- Base plate of an indoor robot, 2,000 a year. Positions x/y from its centre, rear +y.
- Castors, M10: ±72/−150, ±106/129; their wheels trail by 20.
- Posts above, M6: ±112/±180; 400 N together, 2.5 times that on bumps.
- Tyres 170 × 45 at ±190/0, axle 2 below the plate. Their arms rise through it at x ±145, y −37 to 75 over their travel. The motors' leads leave the axles' inner ends at ±129/0 and rise through it at x ±105.
- Arm brackets below, M6: ±145/−102 and −84. Two 5 mm dowels each, offset −8.5/−12.5 and 8.5/12.5 from ±145/−93, set the toe.
- Rubber stops, M6: ±145/−62 and −125.
- Battery 150 × 190 at 0/−8, from below, with hand room at its rear plugs. Hatch, M5: ±58/−117 and 101.
- Skirt, radius 242 inside; M4 on radius 222 at 30, 80, 100, 150° and opposite.
- Charging contacts, 48 wide, reach in to 0/±224.
- Units above, M4: ±63/−168, −66/137, −66/187. Board standoffs, 4.2 holes: −30 and 60/139 and 193; the skirt's plugs, pulled from below, at 4/188, 21/188 and 32/174.

Everything bolts to one level, so a flat plate does the job. Laser-cut S235 needs no tool; threads and dowel holes are then cut in a jig.

The weakest place lies between the battery's window and the arms' windows, where two strips 22 wide remain. The rear posts stand 51 outside the rear castors' stems, and 71 outside their wheels when the robot reverses, and carry about 200 N: 200 × 71 / (2 × 22 × 6.35² / 6) = 48 MPa, or 120 on bumps. A 3 mm plate would reach about 540 MPa there and yield. 6.35 also gives the M4 to M6 threads enough depth in the plate itself.

The disc has radius 236, inside the skirt. The wheel cut-outs leave 3 beside each tyre. The battery's window has 2 all round, with an 80 × 44 bay behind the battery for a hand at the plugs. A 60 × 42 window opens under the board's plugs.

Dowel holes are 4.98, a press fit for 5 mm pins. Inner corners are rounded 3.5 to avoid sharp notches.

Hands reach past the cut edges to the plugs, and edges left sharp from the laser could cut them. So the outline and all windows are broken by 0.3 on both faces. The round holes are not: screws, pins and stems fill them, and the pressed-in standoffs need the full edge of theirs to hold.

The part in CadQuery (millimetres):

```python
"""Chassis."""

import math
import cadquery as cq

CLEAR = {3: 3.4, 4: 4.5, 5: 5.5, 6: 6.6, 8: 9, 10: 10.5}  # ISO 273 clearance holes
WELL_R = 222
WELL_ANGLES = (30, 80, 100, 150, 210, 260, 280, 330)
THICK = 6.35
EDGE_BREAK = 0.3  # on both faces, where hands reach past the cut edges
CHASSIS_R = 236
WHEEL_D, WHEEL_W, TRACK = 170, 45, 380
ARM_X = 145
PIVOT_Y = -100
PIVOT_EDGE = 11
FORK_L = 36
FORK_SCREW_Y = 9
FORK_Y = PIVOT_Y - PIVOT_EDGE + FORK_L / 2
FORK_DOWELS = [(-8.5, -12.5), (8.5, 12.5)]  # they set the wheel's toe within 0.2 degrees
BUFFER_YS = (PIVOT_Y + 38, PIVOT_Y - 25)  # against bump, against droop
CASTOR_STEMS = [(s * x, y) for s in (-1, 1) for x, y in ((72, -150), (106, 129))]  # as far out as they swivel inside the rim and past the arms at full bump
POST_PATTERN = (224, 360)
BATTERY = (150, 190, 112)
BATTERY_Y = -8
BATTERY_PLAY = 2
HATCH_PATTERN = (116, 218)
PLUG_WINDOW, DOCK_WINDOW, DOCK_WINDOW_AT = (80, 44), (60, 42), (10, 189)  # room for fingers at the battery's plugs and at the skirt's
ARM_WINDOW_X, ARM_WINDOW_Y, ARM_WINDOW_L = 99, 14, 128
BOARD_EDGE = 5
BOARDS = {"Power board": ((15, 166), (100, 64))}  # centre, size
UNITS = {  # centre, turn, length
    "Navigation computer": ((0, -168), 0, 112),
    "Contactor": ((-66, 162), 90, 36),
}
EAR = 7
DOWEL = (5, 12)
DOWEL_PRESS = 0.02
STANDOFF_D = 4.2


def polar(r, degrees):
    return r * math.cos(math.radians(degrees)), r * math.sin(math.radians(degrees))


def grid(x, y, centre=(0, 0)):
    """The corners of a pattern x by y."""
    return [(centre[0] + i * x / 2, centre[1] + j * y / 2) for i in (-1, 1) for j in (-1, 1)]


def board_holes(name):
    centre, (length, width) = BOARDS[name]
    return grid(length - 2 * BOARD_EDGE, width - 2 * BOARD_EDGE, centre)


def unit_holes(*names):
    places = []
    for name in names:
        (x, y), turn, length = UNITS[name]
        dx, dy = polar(length / 2 + EAR, turn)
        places += [(x + s * dx, y + s * dy) for s in (-1, 1)]
    return places


def fork_dowels():
    return [(s * ARM_X + x, FORK_Y + y) for s in (-1, 1) for x, y in FORK_DOWELS]


wheel_x = TRACK / 2 - WHEEL_W / 2 - 3

plate = (
    cq.Workplane("XY")
    .circle(CHASSIS_R)
    .extrude(THICK)
    .pushPoints([(s * (wheel_x + 50), 0) for s in (-1, 1)])
    .rect(100, WHEEL_D + 28)
    .cutThruAll()
    .pushPoints([(s * (ARM_WINDOW_X + 50), ARM_WINDOW_Y) for s in (-1, 1)])
    .rect(100, ARM_WINDOW_L)
    .cutThruAll()
    .pushPoints([DOCK_WINDOW_AT])
    .rect(*DOCK_WINDOW)
    .cutThruAll()
    .pushPoints([(0, CHASSIS_R), (0, -CHASSIS_R)])
    .rect(56, 56)
    .cutThruAll()
    .pushPoints([(0, BATTERY_Y)])
    .rect(BATTERY[0] + 2 * BATTERY_PLAY, BATTERY[1] + 2 * BATTERY_PLAY)
    .cutThruAll()
    .pushPoints([(0, BATTERY_Y + BATTERY[1] / 2 + PLUG_WINDOW[1] / 2)])
    .rect(*PLUG_WINDOW)
    .cutThruAll()
)
plate = plate.edges("|Z").fillet(3.5)
plate = plate.faces("|Z").edges().chamfer(EDGE_BREAK)  # outline and windows; the round holes stay whole for what is pressed in

plate = (
    plate.faces(">Z")
    .workplane(origin=(0, 0, THICK))
    .pushPoints(CASTOR_STEMS)
    .hole(CLEAR[10])
    .pushPoints(grid(*POST_PATTERN))
    .hole(CLEAR[6])
    .pushPoints(grid(2 * ARM_X, 2 * FORK_SCREW_Y, (0, FORK_Y)) + [(s * ARM_X, y) for s in (-1, 1) for y in BUFFER_YS])
    .hole(6)
    .pushPoints(grid(*HATCH_PATTERN, (0, BATTERY_Y)))
    .hole(5)
    .pushPoints([polar(WELL_R, a) for a in WELL_ANGLES] + unit_holes("Navigation computer", "Contactor"))
    .hole(4)
    .pushPoints(fork_dowels())
    .hole(DOWEL[0] - DOWEL_PRESS)
    .pushPoints(board_holes("Power board"))
    .hole(STANDOFF_D)
)

result = plate
```
